Design one blade of a two-blade folding propeller that turns anticlockwise, seen from above.

The datum is the blade's pivot, 33 mm from the rotor's axis. A bush, 12 mm outside and 12 mm long, is pressed in there. The holder leaves 12 mm of height between its washers. Its centre block has a flat face 17 mm inboard of the pivot, and is 28 mm wide. The blade must swing at least 85° to each side.

Two blades together must lift 69 N at 3,000 rpm with less than 3 N m, and 150 N at 4,400 rpm with less than 5. The tip may reach 365 mm from the pivot before it comes near the next rotor. Rotation pulls the blade straight on its pivot. It flies in summer heat and light rain. We need 900 a year, matched in weight.

At 900 a year a twisted aerofoil is best moulded. Glass-filled PA6 gives the stiffness at a low piece price.

The blade reaches 348 mm from the pivot. Its chord peaks at 64 mm, or 62 mm seen from above, and the twist falls from 15° to 7° at the tip.

The pull governs the root: an estimated 3.4 kN at 4,400 rpm. The neck is therefore a full oval, 32 x 6 mm, about 170 mm², which gives 20 MPa. It lies on the line of pull and blends into the aerofoil further out. The blade rises slightly toward its tip, so that the pull works against the lift's bending.

The eye is 32 mm across, 1 mm clear of the holder's block. It is worked harder than the neck: beside the bush it has about 200 mm², so the pull gives 17 MPa on average and, with a stress concentration of about 3.4, some 58 MPa at the bore's edge. A groove 4 mm deep in each face splits its thick ring into an inner wall of 5 mm and an outer one of 3.2 mm, thinner where the rim slopes, which cool more evenly. The eye's outer wall and the grooves have 1° of draft; the bore is straight, for the bush.

Warm, damp nylon softens and weakens, so the eye's strength and flutter near top speed must be tested.

CAD program (build123d, mm):

```python
"""Blade CCW."""

import functools
import math
from build123d import *

BLADE_ROOT_R, BLADE_ROOT_T, BLADE_BORE, BLADE_EDGE, BLADE_CAMBER = 16, 12, 12, 0.7, 0.06
BLADE_DRAFT, BLADE_BLEND = 1, (2, 2.7)  # on the eye's outer wall and grooves; its rim slopes down to the neck, so wide and so deep
BLADE_CORE = (11, 12.8, 4)  # a ring is cored out between hub and rim: radii and depth
BLADE_ROWS = [  # x from the pivot, leading edge y and z, chord seen from above, twist, thickness, and how far the aerofoil is filled out to the neck's oval, which lies on the line of pull
    (0, 15.5, 0, 31, 0, 6, 1), (6, 15.9, 0, 31.8, 0, 6, 1), (13, 16, 0, 32, 0, 6, 1), (28, 17.5, 1.7, 37, 5, 6, 0.8), (46, 20, 4.7, 49, 13, 6.1, 0.35), (68, 23, 6, 60, 15, 6.2, 0),
    (98, 23.5, 6.5, 62, 14.5, 6.2, 0), (146, 21, 6.5, 57, 12.5, 6.2, 0), (200, 18, 7, 50, 10.5, 6, 0), (254, 15, 7.5, 42, 9, 5, 0), (300, 12, 8, 33, 8, 3.4, 0),
    (330, 9.5, 8.5, 25, 7.5, 2.3, 0), (348, 5, 8.5, 15, 7, 1.4, 0)]


def section(points):
    """A closed outline in the XZ plane."""
    return Face(Wire.make_polygon([(x, 0, z) for x, z in points]))


def blade_point(row, s, side=0):
    """A point of a section, s of the chord behind the leading edge: on its camber line, its back (1) or its face (-1)."""
    x, y, z, chord, twist, thick, full = row
    form = (0.2969 * math.sqrt(s) - 0.126 * s - 0.3516 * s**2 + 0.2843 * s**3 - 0.1036 * s**4) * 5  # NACA four-digit thickness
    oval = math.sqrt(1 - (2 * s - 1) ** 4) / 2
    camber = 4 * BLADE_CAMBER * (1 - full) * (chord - 14) * s * (1 - s) - s * chord * math.tan(math.radians(twist))
    return Vector(x, y - s * chord, z + camber + side * (((1 - full) * form + full * oval) * (thick - 0.3 * BLADE_EDGE) + s * BLADE_EDGE / 2))


def aerofoil(row):
    shares = [math.sin(math.pi * i / 24) ** 2 for i in range(13)]
    points = [blade_point(row, s, 1) for s in shares[::-1]] + [blade_point(row, s, -1) for s in shares[1:]]
    return Wire([Edge.make_spline(points, parameters=list(range(len(points)))), Edge.make_line(points[-1], points[0])])


@functools.cache
def make_blade_ccw():
    """Turns anticlockwise from above; blades are paired within 0.1 g."""
    with BuildPart() as blade:
        (inner, outer, depth), top, lean = BLADE_CORE, BLADE_ROOT_T / 2, math.tan(math.radians(BLADE_DRAFT))
        wall = top - BLADE_BLEND[1]
        rim = [(BLADE_ROOT_R - BLADE_BLEND[0], top), (BLADE_ROOT_R - wall * lean, wall)]
        revolve(section([(0, top), *rim, (BLADE_ROOT_R, 0), *[(r, -z) for r, z in rim[::-1]], (0, -top)]), Axis.Z)
        add(Solid.make_loft([aerofoil(row) for row in BLADE_ROWS]))
        for s in (1, -1):
            groove = [(inner, top), (inner + depth * lean, top - depth), (outer - depth * lean, top - depth), (outer, top)]
            revolve(section([(r, s * z) for r, z in groove]), Axis.Z, mode=Mode.SUBTRACT)
        Cylinder(BLADE_BORE / 2, BLADE_ROOT_T, mode=Mode.SUBTRACT)
    return blade.part


result = make_blade_ccw()
```
